- Shuts one place of a detector array against light, whether a photomultiplier stands there or not. It is pushed in and pulled out by hand.
- Datum: the front face of the array's cover, on the hole's axis; z points to the user.
- Cover: 5 mm thick, with a 32 mm hole.
- Silicone gasket: from z −5 to −5.8, with a 31.4 mm hole. Behind it the 32 mm bore continues.
- Photomultiplier: a glass bulb of 28.5 mm that reaches z 11.2. It must not be touched.
- Light enters the bore from the side, between z −14.8 and −24.8; this zone stays free.
- Room: grips of plug-in filters come within 25 mm of the axis; the cabinet door is 112 mm in front.
- Dry cabinet at room temperature, no load but the hand's.
- Each instrument has 14 places: 2,800 a year.

At 2,800 a year a small mould pays, and a round cup needs only two halves without slides. I choose black ABS, which is opaque at these walls.

**Fit.** The skirt is 31.8 mm across at the shoulder, so it enters the 32 mm hole freely. At the gasket it measures 31.7 mm against a 31.4 mm hole: the rubber stretches, grips the cap and seals out light. A tapered end, 30.9 mm across, leads it in.

**Skirt.** It reaches 8 mm deep, past the gasket, and still ends 6.8 mm before the light.

**Shoulder.** At 35 mm across it rests on the cover, sets the depth and covers the gap. The mould parts here.

**Inside.** The cap can shift 0.1 mm in its hole, and so can the tube's 31.8 mm socket in the 32 mm bore: 0.2 mm together. A bore of 28.8 mm at the bulb's tip would leave only 0.16 mm all round, and the cap could touch the glass. So the bore is 29.4 mm there. That leaves 0.46 mm at the tip, and a skirt wall of about 1 mm at the gasket and 0.55 mm at its end. It suits bulbs up to 29 mm; blown glass varies, so the largest diameter must be read from the tube's data sheet before the mould is made. A thicker bulb needs a wider hole in the array too.

**Outside.** The cup stands 36 mm high, with a 2.5 mm top, and gives fingers something to hold. Its side tapers by 0.7 mm over that height, about 1.1°, to leave the mould.

The model, in CadQuery:

```python
"""Detector cap."""

import cadquery as cq

ARRAY_COVER = 5
DETECTOR_D = 32

r, skirt = DETECTOR_D / 2 - 0.1, ARRAY_COVER + 3

# half section (r, z)
section = [
    (r - 1, -skirt),
    (r - 0.45, -skirt),
    (r - 0.07, 1.5 - skirt),
    (r, 0),
    (r + 1.6, 0),
    (r + 0.9, 36),
    (0, 36),
    (0, 33.5),
    (r - 1.4, 33.5),  # the bore clears the bulb when cap and tube shift
]

result = (
    cq.Workplane("XZ")
    .polyline(section)
    .close()
    .revolve(360, (0, 0, 0), (0, 1, 0))
    .edges(">>Z[-2]")  # inside corner under the top
    .fillet(1)
    .edges(">Z")  # outer rim of the top
    .fillet(2.5)
)
```
